This shaft with its gear turns the fingers of a prosthetic hand. It meets a bevel wheel at 90° and must reduce 4.5:1.

All distances run down the shaft from the point where both axes cross.

- Wheel: a sector of 7 straight teeth, 36 to the full circle, module 1.25, 25° pressure angle, profile shift -0.15, face from 16.5 to 22.5 mm.
- Plain bush, 3 mm bore: 13.2 to 16.2 mm.
- Ball bearing 8 × 16 × 5: 23.5 to 28.5 mm.
- Gear carrier with a 6.5 mm square hole: 28.6 to 31.1 mm.

The shaft is put in from the carrier's end, through a 14 mm opening. When the hand is forced open, the teeth meet with 960 N at mid-face, in either direction, and the shaft carries 3.8 N m. It moves slowly, in grease. Plan for 1,000 a year.

The ratio sets 8 teeth. With so few, the gear is barely thicker than its shaft, so I make both in one piece from 16MnCr5. It is turned, its teeth and square are milled, it is case-hardened, and then its bearing seat and nose are ground.

A shift of +0.15 matches the wheel, and the roots are fully round. The largest tips are about 13 mm across and pass the 14 mm opening. At their thick end the teeth run out into a 10 mm shoulder, 1 mm long, which also locates the bearing.

Support on both sides keeps the mesh steady, but the nose can only be 2.96 mm thick. Its bush takes 960 × 6.5 / 11.3 = 550 N. With 1.8 mm of lever that bends the nose with about 390 MPa. In a sharp corner where it meets the teeth, the nose could crack. That corner therefore has a 0.2 mm radius, which fits into the 0.3 mm in front of the bush. The stress there is about 2 × 390 = 780 MPa, which hardened steel carries.

The bearing seat is 8.004 mm, a light press. The end is a 6.42 mm square, and the teeth stand 22.5° round from it. Tooth contact is the critical point and needs a life test.

The part in CadQuery (millimetres):

```python
"""Bevel pinion."""

from math import acos, asin, atan, cos, hypot, pi, radians, sin, tan
import cadquery as cq

RUN = 0.04
END_PLAY = 0.1
LEAD_IN = 0.3
BEVEL_ANGLE = radians(25)
BEVEL_MODULE = 1.25
BEVEL_BACKLASH = 0.07
BEVEL_FACE = 6
PINION, WHEEL = (8, 0.15, 1.1), (36, -0.15, 0.6)  # teeth, profile shift, addendum
SECTOR_FROM = 45
BEVEL_RATIO = WHEEL[0] / PINION[0]
PINION_TURN = (90 - SECTOR_FROM) * BEVEL_RATIO % (360 / PINION[0])  # of its teeth against its square
WHEEL_R = BEVEL_MODULE * WHEEL[0] / 2
MOTOR_FLANGE_T, PLANET_W, OUTPUT_PLANET_W, CARRIER_T, CLAW_PLATE_T, OUTPUT_CARRIER_T, THRUST_T = 1.6, 2, 3, 2, 2, 2.5, 0.3
DOME_D = 19
SHAFT_SQUARE = 6.42
LOCK_W = 2
BEARING = (8, 16, 5)
NOSE_BUSH = (3, 4.5, 3)
NOSE_FILLET = 0.2  # where the nose meets the teeth; ends 0.1 in front of the bush
PINION_SEAT_D, SHOULDER = BEARING[0] + 0.004, (10, 1)  # k5
STAGE_1 = MOTOR_FLANGE_T + END_PLAY
CARRIER_1 = STAGE_1 + PLANET_W + END_PLAY
SHIFT_Z = CARRIER_1 + CARRIER_T + END_PLAY
CLAW_Z = SHIFT_Z + LOCK_W + END_PLAY
LOCK_Z = CLAW_Z + CLAW_PLATE_T + END_PLAY
HOUSING_L = LOCK_Z + LOCK_W + END_PLAY
STAGE_2 = HOUSING_L + THRUST_T + END_PLAY
CARRIER_2 = STAGE_2 + PLANET_W + END_PLAY
STAGE_3 = CARRIER_2 + CARRIER_T + END_PLAY
CARRIER_3 = STAGE_3 + OUTPUT_PLANET_W + END_PLAY
HEAD_Z = CARRIER_3 + OUTPUT_CARRIER_T + END_PLAY
APEX = HEAD_Z + BEARING[2] + SHOULDER[1] + WHEEL_R
NOSE_Z = APEX - WHEEL_R + BEVEL_FACE + LEAD_IN


def tooth_ring(teeth, flank, root):
    """A toothed outline. flank: three points (radius, half angle) from foot to tip; root: the radius in the middle of a gap."""
    def at(r, angle):
        return r * cos(angle), r * sin(angle)

    (foot, wide), (middle, mean), (tip, narrow) = flank
    half = pi / teeth
    ring = cq.Workplane("XY").moveTo(*at(foot, -wide))
    for mid in (2 * half * k for k in range(teeth)):
        ring = (
            ring.threePointArc(at(middle, mid - mean), at(tip, mid - narrow))
            .threePointArc(at(tip, mid), at(tip, mid + narrow))
            .threePointArc(at(middle, mid + mean), at(foot, mid + wide))
            .threePointArc(at(root, mid + half), at(foot, mid + 2 * half - wide))
        )
    return ring.close()


def bevel_cones(gear, mate):
    """Pitch, base and tip cone of a straight bevel gear, as half angles."""
    pitch = atan(gear[0] / mate[0])
    return pitch, asin(sin(pitch) * cos(BEVEL_ANGLE)), pitch + atan(2 * gear[2] / hypot(gear[0], mate[0]))


def bevel_half_tooth(gear, mate, cone):
    """Half the angle that a spherical involute tooth spans on that cone."""
    pitch, base, _ = bevel_cones(gear, mate)

    def involute(angle):
        return acos(min(cos(angle) / cos(base), 1)) / sin(base) - acos(min(tan(base) / tan(angle), 1))

    return (pi / 2 + 2 * gear[1] * tan(BEVEL_ANGLE) - BEVEL_BACKLASH / BEVEL_MODULE) / gear[0] + involute(pitch) - involute(cone)


def pinion_section(depth):
    """The pinion's teeth so far below the apex, with fully round roots."""
    _, base, tip = bevel_cones(PINION, WHEEL)
    flank = [(depth * tan(cone), bevel_half_tooth(PINION, WHEEL, cone)) for cone in (base, 0.6 * base + 0.4 * tip, tip)]
    gap = pi / PINION[0] - flank[0][1]
    return tooth_ring(PINION[0], flank, flank[0][0] * (1 - sin(gap)) / cos(gap)).translate((0, 0, -depth)).val()


def pinion_shaft():
    """Half section of the pinion's shaft, about the apex: square, bearing seat, nose."""
    r, nose, end, shoulder, top = PINION_SEAT_D / 2, (NOSE_BUSH[0] - RUN) / 2, CARRIER_3 + END_PLAY - APEX, HEAD_Z + BEARING[2] - APEX, NOSE_Z + NOSE_BUSH[2] - APEX
    return [(0, end), (r - LEAD_IN, end), (r, end + LEAD_IN), (r, shoulder), (nose, shoulder), (nose, top - LEAD_IN), (nose - LEAD_IN, top), (0, top)]


teeth = cq.Solid.makeLoft([pinion_section(WHEEL_R + SHOULDER[1]), pinion_section(WHEEL_R - BEVEL_FACE)], True)
run_out = (
    cq.Workplane("XY", origin=(0, 0, -WHEEL_R - SHOULDER[1]))
    .circle(DOME_D / 2)
    .circle(SHOULDER[0] / 2)
    .extrude(SHOULDER[1])
)
shaft = cq.Workplane("XZ").polyline(pinion_shaft()).close().revolve(360, (0, 0, 0), (0, 1, 0))
square_cuts = (
    cq.Workplane("XY", origin=(0, 0, HEAD_Z - APEX))
    .circle(SHAFT_SQUARE)
    .rect(SHAFT_SQUARE, SHAFT_SQUARE)
    .extrude(-OUTPUT_CARRIER_T)
    .rotate((0, 0, 0), (0, 0, 1), -PINION_TURN)
)

pinion = (
    cq.Workplane(obj=teeth)
    .cut(run_out)  # the teeth run out in the bearing's shoulder
    .union(shaft)
    .edges(cq.selectors.NearestToPointSelector((0, 0, BEVEL_FACE - WHEEL_R)))
    .fillet(NOSE_FILLET)
    .cut(square_cuts)
)

result = pinion
```
